To stop a robot's torch from rattling in its last gear mesh, a second, loose gear has to press against the other flank of the pinion's teeth. The main gear has 80 teeth of module 1 and meshes with a 17-tooth pinion; behind its teeth a 55 mm sleeve is free for 4 mm, up to a circlip, and the housing round it is bored 83 mm. Three springs, 4 mm thick and 12 mm long when fitted, lie crosswise at 32.5 mm radius, 30°, 150° and 270° anticlockwise from the middle of a tooth as seen from the front, half sunk in pockets 12.4 mm long in the main gear's rear face, and push with 26 N each; each tooth is cut 0.06 mm thin, everything runs in grease, and 500 robots a year need one.

This gear has to match its partner tooth for tooth, so it also has 80 teeth of module 1. I turn and hob it from 42CrMo4. Its bore of 55.06 mm turns freely on the sleeve, and a thickness of 3.9 mm leaves 0.1 mm to the circlip, so it can't jam.

Each spring lies half in either gear. The pockets here are 6 x 12.4 mm and 2.1 deep, which leaves a floor of 1.8 mm. They are turned by 0.17°, the twist that takes up the play, and shifted 0.4 mm along the springs from the main gear's pockets, so that each spring bears on one end of either pocket and drives the gears apart.

Together the springs give 3 × 26 × 0.0325 = 2.5 N·m. Above that torque they yield and the main gear takes over, so these teeth never see more than about 65 N. That is why I leave them unhardened.

The model, in CadQuery:

```python
"""Scissor gear, drawn where it sits in the robot: z points forward along its axis,
and its front face, with the pockets, lies against the main gear at z = 72."""

from math import acos, cos, degrees, pi, radians, sin, tan
import cadquery as cq


def polar(r, angle):
    return r * cos(radians(angle)), r * sin(radians(angle))


BACKLASH = 0.06  # off each gear's teeth
TOOL_MODULE = 1
TOOL_WHEEL = 80
TOOL_TEETH_X = (72, 81)
SCISSOR_X = TOOL_TEETH_X[0] - 4
SCISSOR_TWIST = degrees(4 * BACKLASH / TOOL_MODULE / TOOL_WHEEL)
SPRING_FITTED = 12
SPRING_POCKET = (6, 12.4, 2.1)
SPRING_RADIUS = 32.5
SPRING_ANGLES = (30, 150, 270)
ROLLER_BORE = 55


def half_tooth(module, teeth, r, backlash):
    """Half the angle of an involute tooth of 20 degrees at a radius."""
    involute = lambda a: tan(a) - a
    base = module * teeth / 2 * cos(radians(20))
    return degrees((pi / 2 - backlash / module) / teeth + involute(radians(20)) - involute(acos(min(base / r, 1))))


def gear_outline(workplane, module, teeth):
    radii = [module * (teeth / 2 + k) for k in (-1.25, 0, 1)]
    flank = [(r, half_tooth(module, teeth, r, BACKLASH)) for r in radii]
    for k in range(teeth):
        up, down = ([polar(r, 360 * k / teeth + s * a) for r, a in flank] for s in (-1, 1))
        workplane = workplane.lineTo(*up[0]) if k else workplane.moveTo(*up[0])
        workplane = workplane.threePointArc(up[1], up[2]).lineTo(*down[2]).threePointArc(down[1], down[0])
    return workplane.close()


def spring_pocket(angle):
    """A pocket of the scissor gear; each spring bears on one end of it."""
    width, length, depth = SPRING_POCKET
    shift = (length - SPRING_FITTED) / 2
    return (
        cq.Workplane("XY", origin=(SPRING_RADIUS, shift, TOOL_TEETH_X[0]))
        .rect(width, length)
        .extrude(-depth)
        .edges("|Z")
        .fillet(1)
        .rotate((0, 0, 0), (0, 0, 1), angle + SCISSOR_TWIST)
    )


back = SCISSOR_X + 0.1
gear = (
    gear_outline(cq.Workplane("XY", origin=(0, 0, back)), TOOL_MODULE, TOOL_WHEEL)
    .moveTo(0, 0)
    .circle((ROLLER_BORE + 0.06) / 2)
    .extrude(TOOL_TEETH_X[0] - back)
)
for angle in SPRING_ANGLES:
    gear = gear.cut(spring_pocket(angle))

result = gear
```
